With the lid off, a battery module is still live. Each M6 terminal needs a cover against hands and dropped tools, fitted without tools.

Datum: the screw axis and the upper face of the plastic deck around it. x runs along the end plate, y outward from it.

- Deck: 2.5 mm thick, with three slots 2.3 mm deep in y. Two, 4.8 mm wide, are at x ±7 on the outer side; one, 8.2 mm wide, is at x 0 on the inner side. All outer edges are 11.1 mm from the axis.
- Tallest screw head: z 13.2.
- Flat conductors: leave along x, 18 mm wide between z 1.2 and 3.2, and 16 mm wide between z 4.2 and 6.2.
- Cable lug: its 6.6 mm barrel may leave outward or along x, up to z 13.
- Fuse body, 21 mm across: begins at x 12 on some terminals.

One design must suit all five terminals of a module. Up to 657 V DC, flame-retardant, 150,000 a year.

One cover has to suit terminals whose conductors leave in different directions. I mould a hood in flame-retardant PC-ABS, 22 mm square and 15.5 mm high, with 1.5 mm walls.

Both ends can be opened, so the flat conductors can leave either way; the 18 mm one has about 0.4 mm on each side. A window in the outer wall, 9 mm wide at the deck, passes the 6.6 mm lug barrel. The roof's inside is at 14 mm, 0.8 mm above the tallest screw head. The hood reaches 11 mm along the conductors and so stops 1 mm short of the fuse body.

Three tongues snap into the deck. Their barbs reach 11.6 mm from the middle and the slots 11.1 mm, so each bends 0.5 mm on the way in and then catches by as much. With two tongues on one side and one on the other, the hood fits only with its window outward.

The walls have 2 degrees of draft. The openings and the slits beside their flaps run down to the rim, and the flaps only step outward on the way down, so the mould needs no slides.

Left open, each end would be 19 mm wide and 14 mm high, and a finger is about 12 mm across: where no conductor leaves, it would touch the flat bar 1.5 mm inside. Through an empty window a fingertip would touch the bar's edge, 2 mm inside. So both ends and the window each have a 1 mm flap down to the deck. It hangs from the roof by a root 0.8 mm thick, with a 1.2 mm slit on either side so that the walls can still bend. Two more slits part each end flap into three strips. Below z 7 these step 0.6 mm outward, which leaves 0.4 mm to break there. Their lower parts reach 11.8 mm from the axis, but are off wherever the fuse begins.

Flaps are broken off by hand before the hood is fitted. Where a lug leaves, the window's flap goes, or from an end flap only the middle strip; either leaves 9 mm at the deck. Where a flat conductor leaves, only the strips' parts below z 7 go. Above the 18 mm bar 3.8 mm then stays open, too little for a finger, though the narrow tip of a test finger can reach over 1 mm in.

Bare bar, the fuse's metal end caps and the last 5 mm of the lug's barrel lie outside the hood, which guards the terminal only if they are insulated. I have asked their designers for sleeves at most 0.4 mm thick: on the flat bars from the hood's edge, 11 mm from the axis; over the whole fuse body; and over the lug's whole barrel, which begins 3 mm inside the hood. On the 18 mm bar, insulating tape on the upper face must run on under the sleeve to 8 mm from the axis, beyond the test finger's reach. Where the fuse's tag lies over this bar, its bare end stands in the same gap, 9 mm from the axis, and needs tape back to 8 mm too.

The hood must be tried with a test finger, pressed with 10 N, on all five terminals. It may fold a flap in against the bar, but must neither break it off nor touch live metal.

The model, in CadQuery:

```python
"""Terminal cover. Snaps into the base's deck; bars, fuse and lugs leave by its ends and by the window in front, once their flaps are broken off."""

import cadquery as cq

ROOT_R = 0.5
DECK_T = 2.5
HOOD, HOOD_H, HOOD_T, HOOD_DRAFT, LUG_WINDOW = (22, 22, 1.2), 15.5, 1.5, 2, 9
TONGUES, BARB, BARB_L = [(-7, 3.6, 0), (7, 3.6, 0), (0, 7, 180)], 0.6, 2  # x, width and side
CATCH_Z = -DECK_T - 0.2
FLAP_T, FLAP_ROOT, FLAP_BREAK, BREAK_Z, SLIT = 1, 0.8, 0.4, 7, 1.2
FLAP_LEAN, SLIT_DRAFT = 0.035, 0.5  # the lean, per mm of height, is the hood's draft


def tongue(width):
    """Hangs from the terminal cover's wall; its barb catches under the deck."""
    outer, inner, tip = HOOD[1] / 2, HOOD[1] / 2 - HOOD_T, CATCH_Z - BARB_L
    part = (
        cq.Workplane("YZ", origin=(-width / 2 - ROOT_R, 0, 0))
        .polyline([(inner, 0), (inner, tip), (outer - BARB, tip), (outer + BARB, CATCH_Z - 0.5), (outer + BARB, CATCH_Z),
                   (outer, CATCH_Z), (outer, 0)])
        .close()
        .extrude(width + 2 * ROOT_R)
        .edges(cq.selectors.NearestToPointSelector((0, outer, CATCH_Z)))
        .fillet(0.25)
    )
    # the sides flare out to the wall
    for side in (-1, 1):
        relief = (
            cq.Workplane("XZ")
            .center(side * (width / 2 + 1), tip)
            .rect(2, -2 * tip)
            .extrude(-HOOD[1])
            .edges("|Y")
            .fillet(ROOT_R)
        )
        part = part.cut(relief)
    return part


def flap(section, slits):
    """Closes the opening at the hood's right end; slits part it from the walls, and into strips."""
    part = cq.Workplane("XZ", origin=(0, slits[-1], 0)).polyline(section).close().extrude(2 * slits[-1])
    for y in slits:
        for side in (-1, 1):
            slit = cq.Workplane("XY").center(HOOD[0] / 2, side * y).rect(HOOD[0], SLIT).extrude(HOOD_H - HOOD_T, taper=SLIT_DRAFT)
            part = part.cut(slit)
    return part


ceiling = HOOD_H - HOOD_T
outline = cq.Sketch().rect(HOOD[0], HOOD[1]).vertices().fillet(HOOD[2]).reset()
tunnel = cq.Workplane("XY").rect(2 * HOOD[0], HOOD[1] - 2 * HOOD_T).extrude(ceiling, taper=HOOD_DRAFT)
window = cq.Workplane("XY").center(0, HOOD[1] / 2).rect(LUG_WINDOW, HOOD[1]).extrude(ceiling, taper=HOOD_DRAFT)

part = (
    cq.Workplane("XY")
    .placeSketch(outline)
    .extrude(HOOD_H, taper=HOOD_DRAFT)
    .faces(">Z")
    .edges()
    .fillet(ROOT_R)
    .cut(tunnel)
    .cut(window)
)

# feet of the walls on the ceiling, without its open edges
reach_x, reach_y = HOOD[0] / 2 - 1, HOOD[1] / 2 - 1
part = part.edges(
    cq.selectors.BoxSelector((-reach_x, -reach_y, ceiling - 0.01), (reach_x, reach_y, ceiling + 0.01))
).fillet(ROOT_R)

for x, width, turn in TONGUES:
    part = part.union(tongue(width).translate((x, 0, 0)).rotate((0, 0, 0), (0, 0, 1), turn))

# flaps, which stand a little proud of the roof's edge, so that their roots are thinner; those at the ends also break at a step
face, step = HOOD[0] / 2 - FLAP_ROOT, FLAP_T - FLAP_BREAK
low, high = face - FLAP_LEAN * BREAK_Z, face - FLAP_LEAN * ceiling
plain = [(face, 0), (face + FLAP_T, 0), (high + FLAP_T, ceiling), (high, ceiling)]
stepped = [(face + step, 0), (face + step + FLAP_T, 0), (low + step + FLAP_T, BREAK_Z), (low + FLAP_T, BREAK_Z),
           (high + FLAP_T, ceiling), (high, ceiling), (low, BREAK_Z), (low + step, BREAK_Z)]
lug_slit, wall_slit = (LUG_WINDOW - SLIT) / 2, (HOOD[1] - SLIT) / 2 - HOOD_T
for section, slits, turn in ((stepped, (lug_slit, wall_slit), 0), (stepped, (lug_slit, wall_slit), 180), (plain, (lug_slit,), 90)):
    part = part.union(flap(section, slits).rotate((0, 0, 0), (0, 0, 1), turn))

result = part
```
